Please design the housing of a two-finger air gripper. Datums: x from the rear face, y across and z up from the piston axis.

Two 15.92 mm pistons run as far as x = 29.7. Closing air enters between them at x = 18.3, opening air behind them at x = 7. Finger pivots, 2.97 mm, lie along y at x = 40.7, z = ±8. The 7.9 mm wide fingers and a 26.6 mm high thrust plate move from x = 31.4 forward.

At the rear: a 17 H9 register 1.5 deep, a 17 x 1 circlip, then a cap flange 16.92 x 1.5. M4 threads: rear (y, z) = (-7.5, 11) and (7.5, -11); sides x = 24.5, z = ±12; underside x = 30, y = ±8. M5 ports on top: x = 18.3, y = -6.5 closing, +6.5 opening. Switches 6.2 wide (D-Y59) slide in along y = 0, top and bottom.

Air 0.6 MPa; thickness under 26; 5,000 a year.

The switch grooves run the full length on two faces, so I put them in an extrusion of 6063-T6, 30.6 x 23.6 mm. At 5,000 a year the die saves milling two undercut grooves per body. The groove floor is 1.5 mm from the bore; at 0.6 MPa the hoop stress is only 0.6 x 8 / 1.5 = 3.2 MPa.

The 16 mm bore goes right through, so it can be fine bored in one pass, then hard anodised as the running surface. An 8 mm slot, 13.9 deep, takes the fingers. Just behind its floor the bore opens to 17 mm through a cone of 30° half angle, which keeps the piston seals off the slot's edges.

A 0.5 mm throttle drops from the closing port straight into the bore. The opening port is too far forward for that, so a 1.6 mm lengthwise drilling joins it to a third M5 seat at x = 7, with its own throttle. A 2.5 mm ball pressed into the rear face shuts the drilling, and an M5 plug on a sealing washer shuts the seat. M3 threads above and below clamp the pivot shafts and leave the broad faces flat.

CAD program (CadQuery, mm):

```python
"""Body."""

from math import radians, tan
import cadquery as cq

TAP_DRILL = {3: 2.5, 4: 3.3, 5: 4.2}
DRILL_POINT = 140
SINK = 0.7  # a countersink's diameter over its thread's
EDGE = 0.3  # edge break and lead-in
SMALL_EDGE = 0.15
SEAL_LEAD = 30  # half angle of the cones that the seals enter by
BODY_L, BODY_H, BODY_T, BODY_R = 44.6, 30.6, 23.6, 0.4
BORE = 16
RECESS_D, RECESS_USABLE = 17, 1.5  # 17 H9 register for the host
RELIEF_D, RELIEF_EDGE = 17, 0.4  # keeps the seals off the edges of the finger slot
SLOT_W, SLOT_DEPTH, SLOT_EDGE = 8, 13.9, 0.5
SLOT_X = BODY_L - SLOT_DEPTH
GROOVE_MOUTH, GROOVE_W, GROOVE_UNDERCUT, GROOVE_DEPTH = 5.2, 6.3, 6.6, 5.8
GROOVE_WALL = [(GROOVE_MOUTH, 0), (GROOVE_MOUTH, 1.2), (GROOVE_W, 1.5), (GROOVE_W, 2.7), (GROOVE_UNDERCUT, 2.9),
               (GROOVE_UNDERCUT, 3.8), (GROOVE_W, 4), (GROOVE_W, GROOVE_DEPTH)]  # width, depth
PIVOT_D, PIVOT_Z, PIVOT_SINK = 3, 8, 4
PIVOT_X = BODY_L - 3.9
PIVOTS = [(PIVOT_X, PIVOT_Z), (PIVOT_X, -PIVOT_Z)]  # x, z
SET_M = 3
SET_X = 41
SET_Y = 8
SET_THREAD = 6.8
SET_DRILLED = 7.6
SET_HOLES = [(SET_X, -SET_Y), (SET_X, SET_Y)]  # x, y
MOUNT_M, MOUNT_THREAD, MOUNT_DRILLED = 4, 8, 9.1  # M4 x 0.7 for the host's screws
CROSS_X, CROSS_PITCH = PIVOT_X - 16.2, 24
CROSS_HOLES = [(CROSS_X, CROSS_PITCH / 2), (CROSS_X, -CROSS_PITCH / 2)]  # x, z
FOOT_X, FOOT_PITCH = BODY_L - 14.6, 16  # mounting threads in the underside
FOOT_HOLES = [(FOOT_X, -FOOT_PITCH / 2), (FOOT_X, FOOT_PITCH / 2)]  # x, y
REAR_Y, REAR_Z = 15 / 2, 22 / 2  # mounting threads in the rear face
REAR_HOLES = [(REAR_Z, -REAR_Y), (-REAR_Z, REAR_Y)]  # z, y
PORT_M, PORT_X, PORT_Y, PLUG_X = 5, 18.3, 6.5, 7
PORT_THREAD, PORT_DRILLED = 6.4, 7.6
SHUT_PORT, OPEN_PORT, PLUG_SEAT = (PORT_X, -PORT_Y), (PORT_X, PORT_Y), (PLUG_X, PORT_Y)
THROTTLE_D, THROTTLE_DEPTH = 0.5, 11.3  # fixed throttles from the shut port and the plug seat into the bore
THROTTLES = [SHUT_PORT, PLUG_SEAT]
PASSAGE_D, PASSAGE_Y, PASSAGE_Z, PASSAGE_L = 1.6, 7.5, 8, 18  # joins the open port to the plug seat
BALL_SEAT_D = 2.45
BALL_SEAT_L = 2.4
BALL_DRILL, BALL_DRILLED = 2.3, 3
CLIP_T, CLIP_GROOVE_D, CLIP_GROOVE_W = 1, 17.8, 1.15  # the width's limits lie within the standard's 1.1 H13
CAP_X = RECESS_USABLE + CLIP_T
CAP_FLANGE_T = 1.5
CLIP_ROOM = 0.2  # 0.07 of it is left with groove, shoulder and flange at their limits
RECESS_DEPTH = CAP_X + CAP_FLANGE_T + CLIP_ROOM


def point_length(d):
    return d / 2 / tan(radians(DRILL_POINT / 2))


def lead_length(step):
    return step / tan(radians(SEAL_LEAD))


def drilled(d, depth):
    """The room of a drilled hole, from z = 0 down."""
    profile = [(0, 0), (0, -depth - point_length(d)), (d / 2, -depth), (d / 2, 0)]
    return cq.Workplane("XZ").polyline(profile).close().revolve(360, (0, 0), (0, 1)).val()


def tapped(m, thread, depth):
    """The room of a blind, countersunk tapped hole, from z = 0 down."""
    core = TAP_DRILL[m]
    profile = [(0, 0), (0, -depth - point_length(core)), (core / 2, -depth), (core / 2, -thread),
               (m / 2, -thread), (m / 2, -SINK / 2), ((m + SINK) / 2, 0)]
    return cq.Workplane("XZ").polyline(profile).close().revolve(360, (0, 0), (0, 1)).val()


def cut_holes(part, side, points, hole):
    """Cuts the hole's room into a side of the part at each point."""
    return part.copyWorkplane(side).pushPoints(points).cutEach(lambda loc: hole.moved(loc), True)


def is_groove_corner(edge):
    """Whether an edge lies at the mouth or the floor of a switch groove."""
    c = edge.Center()
    depth = BODY_H / 2 - abs(c.z)
    return abs(c.y) < GROOVE_UNDERCUT and (abs(depth) < 0.01 or abs(depth - GROOVE_DEPTH) < 0.01)


def extruded_body():
    """The extruded outline with its two switch grooves."""
    wall = [(w / 2, BODY_H / 2 - depth) for w, depth in GROOVE_WALL]
    groove = (
        cq.Workplane("YZ")
        .polyline([(-y, z) for y, z in wall] + wall[::-1])
        .close()
        .extrude(BODY_L)
    )
    return (
        cq.Workplane("YZ")
        .rect(BODY_T, BODY_H)
        .extrude(BODY_L)
        .edges("|X")
        .fillet(BODY_R)
        .cut(groove)
        .cut(groove.mirror("XY"))
        .edges("|X")
        .filter(is_groove_corner)
        .fillet(EDGE)
    )


top = cq.Workplane("XY", origin=(0, 0, BODY_H / 2))
underside = cq.Workplane(cq.Plane((0, 0, -BODY_H / 2), (1, 0, 0), (0, 0, -1)))
near = cq.Workplane("XZ", origin=(0, -BODY_T / 2, 0))
far = cq.Workplane(cq.Plane((0, BODY_T / 2, 0), (1, 0, 0), (0, 1, 0)))
rear = cq.Workplane("ZY")

body = extruded_body()

# Finger slot
slot = (
    cq.Workplane("XY")
    .box(SLOT_DEPTH, SLOT_W, BODY_H, centered=(False, True, True))
    .translate((SLOT_X, 0, 0))
)
body = (
    body.cut(slot)
    .edges("|X")
    .filter(lambda e: abs(abs(e.Center().y) - SLOT_W / 2) < 0.01)
    .chamfer(SLOT_EDGE)
)

# Register, circlip groove, cylinder bore and front relief
bore = (
    cq.Workplane("XY")
    .polyline([
        (0, 0), (BODY_L, 0), (BODY_L, RELIEF_D / 2 + RELIEF_EDGE), (BODY_L - RELIEF_EDGE, RELIEF_D / 2),
        (SLOT_X, RELIEF_D / 2), (SLOT_X - lead_length((RELIEF_D - BORE) / 2), BORE / 2),
        (RECESS_DEPTH + lead_length(EDGE), BORE / 2), (RECESS_DEPTH, BORE / 2 + EDGE),
        (RECESS_DEPTH, RECESS_D / 2),
        (RECESS_USABLE + CLIP_GROOVE_W, RECESS_D / 2), (RECESS_USABLE + CLIP_GROOVE_W, CLIP_GROOVE_D / 2),
        (RECESS_USABLE, CLIP_GROOVE_D / 2), (RECESS_USABLE, RECESS_D / 2),
        (EDGE, RECESS_D / 2), (0, RECESS_D / 2 + EDGE),
    ])
    .close()
    .revolve(360, (0, 0), (1, 0))
)
body = body.cut(bore)

# Pivot holes and side mounting threads
for side in (near, far):
    body = body.copyWorkplane(side).pushPoints(PIVOTS).cskHole(PIVOT_D, PIVOT_SINK, 90, BODY_T / 2)
    body = body.copyWorkplane(side).pushPoints(CROSS_HOLES).cskHole(MOUNT_M, MOUNT_M + SINK, 90, BODY_T / 2)
for side in (top, underside):
    body = cut_holes(body, side, SET_HOLES, tapped(SET_M, SET_THREAD, SET_DRILLED))

# Mounting threads in the underside and the rear face
for side, points in ((underside, FOOT_HOLES), (rear, REAR_HOLES)):
    body = cut_holes(body, side, points, tapped(MOUNT_M, MOUNT_THREAD, MOUNT_DRILLED))

# Ports and plug seat
body = cut_holes(body, top, [SHUT_PORT, OPEN_PORT, PLUG_SEAT], tapped(PORT_M, PORT_THREAD, PORT_DRILLED))

# Air drillings
body = cut_holes(body, top, THROTTLES, drilled(THROTTLE_D, THROTTLE_DEPTH))
passage = [(PASSAGE_Z, PASSAGE_Y)]
body = cut_holes(body, rear, passage, drilled(PASSAGE_D, PASSAGE_L))
body = cut_holes(body, rear, passage, drilled(BALL_DRILL, BALL_DRILLED))
body = (
    body.copyWorkplane(rear)
    .pushPoints(passage)
    .cskHole(BALL_SEAT_D, BALL_SEAT_D + 2 * SMALL_EDGE, 90, BALL_SEAT_L)
)

result = body
```
